Two people lift our 68 kg laboratory coater by a handle at each end of its deck. Each handle therefore takes 335 N upward, in the middle of its grip.

The deck is 15 mm thick. Each end has two holes, 9.8 mm across and 37 mm deep, 120 mm apart and halfway down the thickness. From below, a 4.5 mm screw hole meets each of them 28 mm in from the edge. A collar of 9.6 mm bore and 15 mm outside sits on each leg against the deck's edge and reaches 9 mm out.

Leave at least 35 mm for fingers between grip and deck; the cabinet's wall is flush with the deck's edge at the left end, and at the right end its cover stands 1.5 mm further out. The bench gives 100 mm of room beyond each end. The handles get wiped with solvents. At two per machine we need 120 a year.

A bow of one rod needs no joint between legs and grip. I take 304 rod of 9.525 mm, which slides into the 9.8 mm holes and the 9.6 mm collars, and is polished. It withstands solvents without a coating that hands would wear off.

The grip's middle line lies 42 mm out, which leaves 37 mm for fingers, and 35.7 mm in front of the right end's cover. Bends of 12 mm radius keep 96 mm of it straight, about a hand's width.

The rod's section modulus is 85 mm³. At the deck's edge each leg sees 335 x 42 / 2 / 85 = 83 MPa. In the middle of the grip it is at most 335 x 120 / 4 / 85 = 118 MPa, if the legs gave no hold against twisting. 304 yields at about 200 MPa.

The legs go 36 mm into the deck, nearly the holes' full depth, since a longer leg presses less on the thin metal above and below it. An M4 thread across each leg, 28 mm in, takes the screw that keeps it there.

The part in CadQuery (millimetres):

```python
"""Handle. A bow of rod; x = 0 is the deck's edge."""

import cadquery as cq

HANDLE_D, HANDLE_SPAN, HANDLE_REACH, HANDLE_BEND = 9.525, 120, 42, 12
HANDLE_LEG, HANDLE_PIN = 36, 28  # depth of the legs in the deck's edge, and of their cross screws

near, far = -HANDLE_SPAN / 2, HANDLE_SPAN / 2

path = (
    cq.Workplane("XY")
    .moveTo(-HANDLE_LEG, near)
    .lineTo(HANDLE_REACH - HANDLE_BEND, near)
    .tangentArcPoint((HANDLE_REACH, near + HANDLE_BEND), relative=False)
    .lineTo(HANDLE_REACH, far - HANDLE_BEND)
    .tangentArcPoint((HANDLE_REACH - HANDLE_BEND, far), relative=False)
    .lineTo(-HANDLE_LEG, far)
)
handle = (
    cq.Workplane("YZ", origin=(-HANDLE_LEG, near, 0))
    .circle(HANDLE_D / 2)
    .sweep(path)
)

pins = (
    cq.Workplane("XY")
    .pushPoints([(-HANDLE_PIN, near), (-HANDLE_PIN, far)])
    .circle(4 / 2)  # M4
    .extrude(HANDLE_D, both=True)
)

result = handle.cut(pins)
```
